- Closes the top of a slide-in drone battery for good; owners must not be able to open it.
- Datum: centre of the front edge, in the plane of the tray's rim; x to the drone's left, y rearwards, depths downwards, mm.
- The tray is moulded ABS, 29.8 x 69.5 outside with 1.6 corners and 1.1 side walls.
- The bay's ceiling is 1.2 above the rim, and the battery slides in under it front first.
- The cell, 26 x 48, is taped under the lid, centred across it and from y 8.7 to 56.7.
- The tray's front wall is open from x 5.2 to 13.4; a charging socket fills it up to 2.4 below the rim. It is also open over x ±4.1, where a contact socket fills it up to 0.05 below the rim.
- Its rear wall is open over x ±8.65. A thumb latch rests there 10 below the rim and must be stopped after 2.66 of lift, with a push of about 8 N.
- Yearly need: 300,000.

A permanent joint to an ABS tray points to the same plastic and an ultrasonic weld: no screws, and no room lost to bosses. The lid is an injection moulded plate 1.0 mm thick, which leaves 0.12 mm under the bay's ceiling once it is welded. Its upper front edge is chamfered for entry.

The tray's rim is flat, and against a flat lid the weld would have no energy director and would not hold reliably. So the lid's underside has a ridge 0.3 mm high and 0.6 mm wide at its base, along the middle of the tray's walls. It is left out round the corners and over the three openings, and ends 0.2 mm short of these. Spread over the full 1.1 mm of the wall, its melt lifts the lid by 0.08 mm, which the 0.2 mm between a flat lid and the ceiling can spare.

Four short tabs, 1 mm thick and 1.2 mm deep, drop inside the side walls with 0.05 mm of room and keep the lid in place while it is welded.

Two more tabs close the tray's other two openings; the contact socket fills its own. The front one fills the gap above the charging socket and, once welded, ends 0.18 mm over it. The rear one is 17 mm wide, 1.3 mm thick and 7.4 mm deep. It closes the wall above the latch, and its lower edge stops the thumb pad at 2.66 mm. Its depth includes the 0.08 mm by which the weld lifts the lid; without that the pad would stop at 2.74 mm. The push runs straight up the tab, so it hardly bends.

All tabs point the same way, so the mould opens without side cores.

The model, in OpenSCAD:

```openscad
// Battery lid, in the drone's coordinates: z is up, and the brief's datum lies at (0, -22.2, 24.8).

$fn = 96;

CORE_DRAFT = 0.75;
BATTERY_W = 29.8;
BATTERY_FRONT = -22.2;
BATTERY_BACK = 47.3;
BATTERY_LOW = 14.8;
BATTERY_HIGH = 25.8;
CASE_WALL = 1.0;  // floor and lid
CASE_SIDE = 1.1;  // the walls between them
CASE_CORNER = 1.6;
LID_DRAFT = 3;
LATCH_W = 15;
LATCH_ROOT = 22;
LATCH_SLIT = 1;
LATCH_PRESS = 6;
CHARGER_Z = 19;
USB_X = 9;
RIDGE_H = 0.3;  // the weld's ridge, twice as wide as it is high
RIDGE_LIFT = 0.08;  // how far its melt lifts the lid

seam = BATTERY_HIGH - CASE_WALL;
stop = BATTERY_LOW + (BATTERY_BACK - LATCH_ROOT) * tan(LATCH_PRESS) - RIDGE_LIFT;

module mirrored() {
    children();
    mirror([1, 0, 0]) children();
}

// Hangs from z0 down to z1, each side leaning inward by the draft.
module block(x0, x1, y0, y1, z0, z1, draft = 0) {
    w = x1 - x0;
    d = y1 - y0;
    by = (z0 - z1) * tan(draft);
    translate([(x0 + x1) / 2, (y0 + y1) / 2, z0])
        mirror([0, 0, 1])
            linear_extrude(height = z0 - z1, scale = [1 - 2 * by / w, 1 - 2 * by / d])
                square([w, d], center = true);
}

// The lid's plate, narrowing toward the top.
module plate() {
    hull()
        for (x = [-BATTERY_W / 2 + CASE_CORNER, BATTERY_W / 2 - CASE_CORNER],
             y = [BATTERY_FRONT + CASE_CORNER, BATTERY_BACK - CASE_CORNER])
            translate([x, y, seam])
                cylinder(h = CASE_WALL, r1 = CASE_CORNER, r2 = CASE_CORNER - CASE_WALL * tan(LID_DRAFT));
}

// Cuts the lead-in along the case's upper front edge.
module nose_chamfer(z, size) {
    translate([-BATTERY_W, BATTERY_FRONT, z])
        rotate([90, 0, 90])
            linear_extrude(height = 2 * BATTERY_W)
                polygon([[-size, -1.5 * size], [3 * size, 0.5 * size], [-size, 0.5 * size]]);
}

module ridge_profile() {
    polygon([[-RIDGE_H, 0], [0, -RIDGE_H], [RIDGE_H, 0]]);
}

// Along the middle of the tray's walls, but not round the corners or over the openings; drawn before it melts.
module weld_ridge(z) {
    side = BATTERY_W / 2 - CASE_SIDE / 2;
    front = BATTERY_FRONT + CASE_SIDE / 2;
    back = BATTERY_BACK - CASE_SIDE / 2;
    end = BATTERY_W / 2 - CASE_CORNER;
    runs = [[front, -end, -4.3], [front, 4.3, 5], [back, -end, -8.85], [back, 8.85, end]];

    mirrored()
        translate([side, BATTERY_BACK - CASE_CORNER, z])
            rotate([90, 0, 0])
                linear_extrude(height = BATTERY_BACK - BATTERY_FRONT - 2 * CASE_CORNER)
                    ridge_profile();

    for (run = runs)
        translate([run[1], run[0], z])
            rotate([90, 0, 90])
                linear_extrude(height = run[2] - run[1])
                    ridge_profile();
}

module lid() {
    x = BATTERY_W / 2 - CASE_SIDE - 0.05;
    half = LATCH_W / 2 + LATCH_SLIT;

    difference() {
        plate();
        nose_chamfer(BATTERY_HIGH, CASE_WALL / 2);
    }

    mirrored()
        for (y = [[BATTERY_FRONT + 1.8, BATTERY_FRONT + 7], [36, BATTERY_BACK - 3]])
            block(x - 1, x, y[0], y[1], seam, seam - 1.2);
    block(USB_X - 3.6, USB_X + 3.9, BATTERY_FRONT + 0.05, BATTERY_FRONT + 1.1, seam, CHARGER_Z + 3.5);

    // this tab closes the rear wall, and stops the thumb pad
    block(-half, half, BATTERY_BACK - 1.3, BATTERY_BACK, seam, stop, CORE_DRAFT);

    weld_ridge(seam);
}

lid();
```
